The equipment floor of a drone hangs by its upright sheet walls from carbon tubes, 22 mm outside. Design the piece between tube and wall.

From the tube's axis, the wall's near face is 13 mm away. The wall is 1.5 mm thick, with 3.8 mm holes 25 mm above and below the axis for M3 x 8 screws. A cap 12 mm long grips the tube from the far side. Its two M3 x 12 screws pass 4.5 mm ears, 18 mm above and below the axis. A 3.1 mm hole in the tube faces the wall.

All hangers are fixed to the tubes first; the floor is then raised between them from below, with no access behind the wall for nuts. At a 3 g landing the worst one carries 135 N. Each aircraft uses eight, which makes 160 a year.

Since nuts cannot be reached, the saddle itself holds the threads. Four M3 holes are tapped through it: two at ±18 mm for the cap, two at ±25 mm for the wall. The outer pair makes it 58 mm wide, wider than the cap, and lets the wall be screwed on without loosening the tube.

The back is flat, 13 mm from the axis, which leaves 2 mm behind the bore. The cap's screws end inside the block, so nothing stands in the way of the wall as it slides up. The 1 mm rounded corners lead it in.

The half-bore stops 0.75 mm short of the axis, so that the cap can squeeze the tube. A bonded dowel in the central 3.1 mm hole keeps the back upright.

At 135 N a length of 12 mm and one pair of screws are enough. I mill the profile from 6061 flat bar with the bore upright, then drill and tap in a jig.

CAD program (FreeCAD, mm):

```python
"""Hanger saddle, drawn lying down: the tube's axis is the y axis, the wall lies against the back at -z, and x is vertical on the aircraft.

Clamped and dowelled to its tube before the floor comes; its rounded corners lead the wall in.
"""

import FreeCAD as App
import Part
from FreeCAD import Vector

TUBE_D = 22
PIN_HOLE = 3.1
CLAMP_BOLT = 18  # half width to the screws
CLAMP_GAP = 0.75  # each half stops this short of the tube's axis, so that the screws squeeze
HANGER_BACK = 13
HANGER_HALF, HANGER_BOLT = 29, 25  # a hanger's saddle is wider than its strap, for the screws of the wall that it carries
WIDE, WIDE_BOLT, NARROW = 22, 6.5, 12  # lengths along the tube
BOTH = (1, -1)


def clamp_bolts(length):
    """The screws of a strap or saddle whose tube lies along y."""
    return [(s * CLAMP_BOLT, y) for s in BOTH for y in ((WIDE_BOLT, -WIDE_BOLT) if length == WIDE else (0,))]


def hole(x, y, radius):
    return Part.makeCylinder(radius, HANGER_BACK + 2, Vector(x, y, -HANGER_BACK - 1))


HANGER_BOLTS = [(s * HANGER_BOLT, 0) for s in BOTH]

saddle = Part.makeBox(
    2 * HANGER_HALF, NARROW, HANGER_BACK - CLAMP_GAP, Vector(-HANGER_HALF, -NARROW / 2, -HANGER_BACK)
)
# the four edges along the tube
saddle = saddle.makeFillet(1, [e for e in saddle.Edges if abs(e.CenterOfMass.y) < 1e-6])

tube = Part.makeCylinder(TUBE_D / 2, NARROW + 2, Vector(0, -NARROW / 2 - 1, 0), Vector(0, 1, 0))
holes = [hole(x, y, 1.5) for x, y in clamp_bolts(NARROW) + HANGER_BOLTS]  # M3
holes.append(hole(0, 0, PIN_HOLE / 2))
saddle = saddle.cut(tube)
for h in holes:
    saddle = saddle.cut(h)

result = saddle.removeSplitter()
Part.show(result)
```
